- Covers the ring of radial screws and dowels where two links of a kitchen robot's arm are joined, and keeps soup and flour out of their holes.
- It lies in a step on the link: Ø115 mm, 13 mm wide, open toward the joint. Behind the step the link is Ø118 or 122 mm.
- The next housing, Ø124 mm, turns 1 mm beyond the step's open end. The band may not reach into that gap.
- The outside should roughly meet the Ø124 mm housing.
- Technicians take the band off to part the arm, over the Ø124 mm housing, and put it back.
- Steam, splashes, mild detergent; arm surface up to about 60 °C.
- 300 a year.

The band has to stretch over a housing, grip again afterwards and stand steam and detergent, which suits silicone.

It is a plain closed ring with a bore of 112 mm. On the 115 mm step it stays stretched by 2.7 %, and so holds without glue. Coming off over Ø124 mm it stretches by 11 %, which is easy by hand.

The ring is 13 mm wide, the same as the step, so the link's shoulder keeps it from creeping one way and nothing stands into the 1 mm running gap. Its outside is 122 mm when relaxed and grows to nearly 125 mm in place, close to the housing's 124 mm.

A ring this plain can be pressed in a simple two-part mould, which is reasonable for 300 a year. It has no slit or joint where soup could get in.

The model, in FreeCAD:

```python
"""Seam band 25."""

import FreeCAD as App
import Part
from FreeCAD import Vector

d = 124  # housing and cap
band, band_bore = 13, 112


def ring(bore, d, z0, z1):
    outside = Part.makeCylinder(d / 2, z1 - z0, Vector(0, 0, z0))
    return outside.cut(Part.makeCylinder(bore / 2, z1 - z0, Vector(0, 0, z0)))


result = ring(band_bore, d - 2, -band, 0)  # stretched over its step
Part.show(result)
```
